We need the arm that turns a steering servo's rotation into a sideways pull on a toy crawler's drag link. It hangs from the servo's shaft on the front of the axle.

Take the shaft's shoulder as zero and measure forward. From 0 to 4.9 the shaft is 5.2 mm across with two flats 4.2 apart, and its end has a pilot for a 2 mm tapping screw. The servo's housing ends 0.3 mm behind the shoulder. The drag link's eye centres 18 mm below the shaft and 7.9 mm forward. It is 2.8 thick with a waisted 4.7 mm bore, and has to tilt by up to 10° without coming off.

The arm swings 29° one way and 33° the other. The servo stalls at 0.27 N m, so the link pulls with 15 N while the arm hangs straight down. At the 33° end the lever is down to 14.2 mm and the link pulls with 19 N, 11 N of it along the arm and 3 N rearward. Outdoors, with knocks from stones. One per car, 60,000 a year.

Knocks matter more than stiffness here, so the arm is nylon, injection moulded with its own pin.

The arm is 3 mm thick and 6.4 wide. Where it leaves the 9 mm hub, 15 N × 13.5 mm over 3 × 6.4² / 6 gives 10 MPa, and the pin's offset adds about 5 MPa of shear. At the 33° end the link also bends the arm across its thickness: 11 N × 4.4 mm and 3 N × 13.5 mm over 6.4 × 3² / 6 give 9 MPa more. Moist nylon yields at about 40 MPa, so the 20 MPa or so at the arm's edge leaves half of that for a blow. The hub's socket follows the shaft's flats with 0.08 mm to spare. Its front is recessed for the head of the screw that keeps it on.

The pin is 4.4 mm across and 3.8 long. The eye is 2.8 thick, so 1 mm is left for it to tilt in. A 1.6 mm hole through the pin takes a wide-headed screw that keeps the eye on. Low bosses thicken the arm at the pin, and a narrow rib runs down its front. Pin, socket and recess all run in one direction, so a plain two-part mould makes it.

CAD program (CadQuery, mm):

```python
"""Steering crank. z runs rearward along the shaft, whose shoulder lies at z = -20.5; the pin hangs toward -y."""

from math import radians, tan
import cadquery as cq

DRAFT = 1
FINE_DRAFT = 0.6  # ribs, bores and journals
SMALL = dict(d=2, pilot=1.6, clear=2.3, head=4.4, boss=4.6)  # holes for the 2 mm tapping screws
PIVOT_D = 4.4
PIVOT_L = 3.8
OUTPUT_D, OUTPUT_FLAT, CRANK_L, CRANK_U, CRANK_T = 5.6, 4.2, 18, -25.5, 3


def post(d, z0, z1, at=(0, 0), draft=DRAFT):
    """A round boss or pocket, d across at z0, that narrows toward z1."""
    end = d / 2 - abs(z1 - z0) * tan(radians(draft))
    return (
        cq.Workplane("XZ")
        .polyline([(0, z0), (d / 2, z0), (end, z1), (0, z1)])
        .close()
        .revolve(360, (0, 0), (0, 1))
        .translate((at[0], at[1], 0))
    )


def hole(d, z0, z1, at=(0, 0)):
    return post(d, z0, z1, at, 0)


def pilot(screw, mouth, floor, at=(0, 0)):
    """The cored hole that a tapping screw forms its thread in."""
    return post(screw["pilot"], mouth, floor, at, FINE_DRAFT)


def output_flat(z0, z1, more=0.0):
    """The double-flatted shaft bore, which narrows toward z1."""
    half = (OUTPUT_FLAT + more) / 2
    end = half - abs(z1 - z0) * tan(radians(FINE_DRAFT))
    flats = (
        cq.Workplane("XZ")
        .polyline([(-half, z0), (half, z0), (end, z1), (-end, z1)])
        .close()
        .extrude(5, both=True)
    )
    return post(OUTPUT_D - 0.4 + more, z0, z1, draft=FINE_DRAFT).intersect(flats)


pin, shoulder = (0, -CRANK_L), CRANK_U + CRANK_T + 2

arm = (
    cq.Workplane("XY", origin=(0, -CRANK_L / 2, CRANK_U))
    .slot2D(CRANK_L + 6.4, 6.4, 90)
    .extrude(CRANK_T)
)

rib_y0, rib_y1, rib_h = 2 - CRANK_L, -3.5, 0.8
rib_draft = 2 * rib_h * tan(radians(DRAFT))
rib = (
    cq.Workplane("XY", origin=(0, (rib_y0 + rib_y1) / 2, CRANK_U - rib_h))
    .rect(1.4 - rib_draft, rib_y1 - rib_y0 - rib_draft)
    .workplane(offset=rib_h)
    .rect(1.4, rib_y1 - rib_y0)
    .loft(ruled=True)
)

crank = (
    arm.union(rib)
    .union(post(9, CRANK_U + CRANK_T, CRANK_U - 2.9))
    .union(post(9, CRANK_U + CRANK_T, shoulder))
    .cut(post(5.6, CRANK_U - 2.9, CRANK_U - 1.4))
    .union(post(6.2, CRANK_U, CRANK_U - 1, pin))
    .union(post(6.2, CRANK_U + CRANK_T, CRANK_U + CRANK_T + 1.4, pin))
    .union(post(PIVOT_D, CRANK_U - 1, CRANK_U - 1 - PIVOT_L, pin, draft=FINE_DRAFT))
    .cut(output_flat(shoulder, CRANK_U + 0.1, 0.08))
    .cut(hole(SMALL["clear"], CRANK_U - 2, CRANK_U + 1))
    .cut(pilot(SMALL, CRANK_U - 1 - PIVOT_L, shoulder, pin))
)

result = crank
```
